- 2,000 a year are needed of this plain running wheel, which rolls on the inside of a rubber track. They run in pairs, one each side of the track's guide lugs.
- Running radius 55 mm.
- Datum: the face toward the track's middle, which is 37 mm from it. The lugs reach to 35 mm, the belt's edge to 74.
- Centre: a metal hub, already made, 41 across and 23.5 long from the datum face, knurled, with a groove 39 across and 3 wide at mid-length. It holds the bearings.
- Load: up to 1,500 N across the tread, plus side pushes from the lugs.
- 120 rpm in mud, grit and water.
- Up to €12,000 may go into tooling.

At 2,000 a year a mould pays, and the hub's knurl and groove let the plastic grip it without a press fit or screws. I choose nylon with 30% glass: stiff, and it can't rust. The load on the hub is light, 1,500 N on 41 × 22 mm or 1.7 MPa.

A solid wheel 30 mm wide would sink and warp, so it is a shell with walls of about 3.5 mm: tread, web and a sleeve round the hub. The hollow opens toward the track's middle. The outer side is closed apart from eight 6.5 mm holes. Eight ribs behind the web, about 2 mm thick, tie tread to hub against side pushes.

Everything draws along the axle, so two halves make the mould. The tread tapers by 0.3 mm on the radius over its width, for release. The plastic starts 1.5 mm from the hub's inner end, and the mould holds the hub by that bare ring.

The model, in build123d:

```python
"""Wheel."""

from build123d import *

WHEEL_R = 55
IDLER_R = 82
WHEEL_W = 30
BEARING_FACE, WHEEL_HOLES = 23.5, 8
WHEEL_FORMS = {"Wheel": (WHEEL_R, 7.5, (25.5, 21), (6.5, 36.5)), "Idler": (IDLER_R, 11, (36, 23.5), (16, 52))}
WEB_FACE, MOULD_WALL, WHEEL_RIB_Z = 24, 3.5, 9
WHEEL_HUB_D = 41
WHEEL_HUB_GROOVE = (39, 3)
WHEEL_HUB_BARE = 1.5


def near(builder, *points):
    return [builder.vertices().sort_by_distance(Vector(*p))[0] for p in points]


def outline(corners):
    """A closed outline through corners (x, y) or (x, y, radius)."""
    turn = sum(a[0] * b[1] - a[1] * b[0] for a, b in zip(corners, corners[1:] + corners[:1]))
    with BuildSketch() as s:
        Polygon(*[c[:2] for c in corners[::1 if turn > 0 else -1]], align=None)
        for radius in sorted({c[2] for c in corners if len(c) > 2}):
            fillet(near(s, *[c[:2] for c in corners if c[2:] == (radius,)]), radius)
    return s.sketch


def hub_outside(start):
    """The outside of a wheel's hub as (diameter, z), from its outer end back to start."""
    (d, w), middle = WHEEL_HUB_GROOVE, BEARING_FACE / 2
    return [(WHEEL_HUB_D, BEARING_FACE), (WHEEL_HUB_D, middle + w / 2), (d, middle + w / 2), (d, middle - w / 2), (WHEEL_HUB_D, middle - w / 2), (WHEEL_HUB_D, start)]


kind = "Wheel"

r, rim, (boss, mouth), hole = WHEEL_FORMS[kind]
w, wall, web, hub = WHEEL_W, MOULD_WALL, WEB_FACE, WHEEL_HUB_D / 2 + MOULD_WALL
front = [(r, 0), (r - 0.3, w, 2), (r - rim, w, 1), (r - rim - 2, web, 1), (boss + 1, web, 1), (boss - 0.5, w - 1, 1), (mouth + 0.6, w - 1), (mouth, BEARING_FACE),
         *[(d / 2, z) for d, z in hub_outside(WHEEL_HUB_BARE)], (hub + 1, WHEEL_HUB_BARE), (hub + 1, 0)]
back = [(r - wall + 0.3, -1), (r - wall - 0.2, w - wall, 0.5), (r - rim + 2.2, w - wall, 0.5), (r - rim + 0.8, web - wall, 2)]
if boss > hub + 6:
    back += [(boss - 2, web - wall, 2), (boss - 3.5, w - 1 - wall, 1), (mouth + wall + 0.3, w - 1 - wall, 1), (mouth + wall, web - 2.5, 1), (hub + 0.3, web - wall - 2, 1)]
else:
    back += [(hub + 0.3, web - wall, 1)]
with BuildPart() as pockets:
    revolve(Plane.XZ * outline([*back, (hub - 0.1, -1)]))
    for k in range(WHEEL_HOLES):
        rib = outline([(-0.9, WHEEL_RIB_Z), (0.9, WHEEL_RIB_Z), (1.2, w), (-1.2, w)])
        extrude(Rot(0, 0, 360 * (k + 0.5) / WHEEL_HOLES) * (Plane.YZ * rib), amount=r, mode=Mode.SUBTRACT)
with BuildPart() as wheel:
    revolve(Plane.XZ * outline(front))
    add(pockets.part, mode=Mode.SUBTRACT)
    with PolarLocations(hole[1], WHEEL_HOLES):
        Hole(hole[0] / 2)

result = wheel.part
```
